Please design the member that joins the ankle drive to the knee drive in a service robot's folding column. We need 60 a year, for dry indoor use.

Datum is the ankle axis, along x; y points back, z up. The knee axis is parallel, at z 395. Both drives enter from +x: barrel 100 h7, flange 135 across seating at x 6. Eight M5 bolts on a 120 circle, the first 22.5° from vertical, reach 11.5 past that face. A 5 mm dowel on the same circle reaches 6, at y -60 for the ankle and y +60 for the knee. A socket in each drive's side starts 44 behind the face.

Three 4 mm cables run between the drives. Covers take M4 screws from behind at x -13, z 70, 120 and 290, seating at y 36, and, at the same x, an M3 at either end, seating at z -66 and 461. Stay within 75 of each axis, and within ±42 in x and y between.

Peak torques: ankle 350 N m, knee 300.

Two parallel bores have to stay parallel under 350 N m, so the frame is one piece, milled from 6061-T6, with both bores cut in one set-up.

Each end is a ring 38 deep, which stops 6 short of the drive's socket. Its wall is 17.5 thick round the bore, and 16 at the flats, where the dowel sits: enough for the M5 threads and the dowel. Flats at 66 seat the end caps' screws.

Between the rings runs a channel 72 deep from front to back, with a 5 mm web and 7 mm flanges. Its section modulus is about 17,900 mm³, so the ankle's peak gives 350,000/17,900 = 20 MPa, and about three times that, 60 MPa, at the edges of the cover screws' holes. That is far below yield; the depth is there for stiffness.

The open side lets the cables be laid in from the side and clipped to the web. A closed box would be stiffer in twist, but couldn't be milled in one piece or wired this way. Radii of 12 blend the channel into the rings. The flanges are thick enough to take the covers' M4 threads right through.

The model, in CadQuery:

```python
"""Shank frame. A channel between two rings, which hold the ankle and knee modules."""

import cadquery as cq

SHANK = 395
PITCH = {3: 0.5, 4: 0.7, 5: 0.8}

# The joint module
OD = 135
BOLTS = (5, 55, 120, 8)  # through the reducer into the link: thread, length, circle, count
SHOULDER = 42 + 8
BARREL = 100  # housing diameter, h7 in the link's H7 bore
PIN = (5, 16, 6)  # dowels: diameter, length, how far they enter a link
TIGHT = 0.02

LEG_FACE = 56
SHANK_FACE = LEG_FACE - SHOULDER
SHANK_T = 38
SHANK_HALF = 36
RING_FLAT = 66
SHANK_MID = SHANK_FACE - SHANK_T / 2
SHANK_WEB = 5


def tapped_holes(part, face, d, reach):
    """Threads that run two pitches past the tips of screws that reach that far into the face."""
    runout = round(2 * PITCH[d], 1)
    part = part.copyWorkplane(face).add(face.vals()).hole(d, reach + runout)
    return part.copyWorkplane(face).add(face.vals()).hole(d - PITCH[d], reach + 2 * runout)


def dowel_hole(part, face):
    """Reamed for a sliding fit, with the drill's run-out."""
    d, _, deep = PIN
    part = part.copyWorkplane(face).add(face.vals()).hole(d + TIGHT, deep + 0.5)
    return part.copyWorkplane(face).add(face.vals()).hole(d - 0.15, deep + 1.5)


back = SHANK_FACE - SHANK_T
side = cq.Workplane("YZ", origin=(back, 0, 0))

p = (
    side.pushPoints([(0, 0), (0, SHANK)]).circle(OD / 2).extrude(SHANK_T)
    .union(cq.Workplane("YZ", origin=(back, 0, SHANK / 2)).rect(2 * SHANK_HALF, SHANK).extrude(SHANK_T))
)
p = p.edges("|X").filter(lambda e: abs(abs(e.Center().y) - SHANK_HALF) < 0.01).fillet(12)
p = p.intersect(
    cq.Workplane("XY", origin=(SHANK_MID, 0, SHANK / 2)).box(SHANK_T + 2, 2 * RING_FLAT, SHANK + 2 * RING_FLAT)
)

channel = (
    cq.Workplane("YZ", origin=(back, 0, SHANK / 2))
    .rect(2 * (SHANK_HALF - 7), SHANK - 160)
    .extrude(SHANK_T - SHANK_WEB)
    .edges("|X").fillet(12)
)
p = p.cut(channel)

# The H7 bores that pilot the housings, with their lead-in
p = p.cut(side.pushPoints([(0, 0), (0, SHANK)]).circle(BARREL / 2).extrude(SHANK_T))
p = (
    p.faces(">X").edges("%CIRCLE")
    .filter(lambda e: abs(e.radius() - BARREL / 2) < 0.01)
    .chamfer(0.5)
)

# The threads of the reducers' bolts and the holes of their dowels
d, length, pcd, count = BOLTS
grip = SHOULDER - d - 1.5
for z, pin_y in ((0, -pcd / 2), (SHANK, pcd / 2)):
    seat = cq.Workplane("YZ", origin=(SHANK_FACE, 0, z))
    p = tapped_holes(p, seat.polarArray(pcd / 2, 180 / count, 360, count), d, length - grip)
    p = dowel_hole(p, seat.pushPoints([(pin_y, 0)]))

# Cap screws, M3x12
for plane, z in (("YX", -RING_FLAT), ("XY", SHANK + RING_FLAT)):
    p = tapped_holes(p, cq.Workplane(plane, origin=(SHANK_MID, 0, z)).pushPoints([(0, 0)]), 3, 12 - 6)

# Anchors of the covers, M4x12
flank = cq.Workplane("ZX", origin=(0, SHANK_HALF, 0))
p = tapped_holes(p, flank.pushPoints([(70, SHANK_MID)]), 4, 12 - 5)
p = p.copyWorkplane(flank).pushPoints([(120, SHANK_MID), (290, SHANK_MID)]).hole(4, 7)

result = p
```
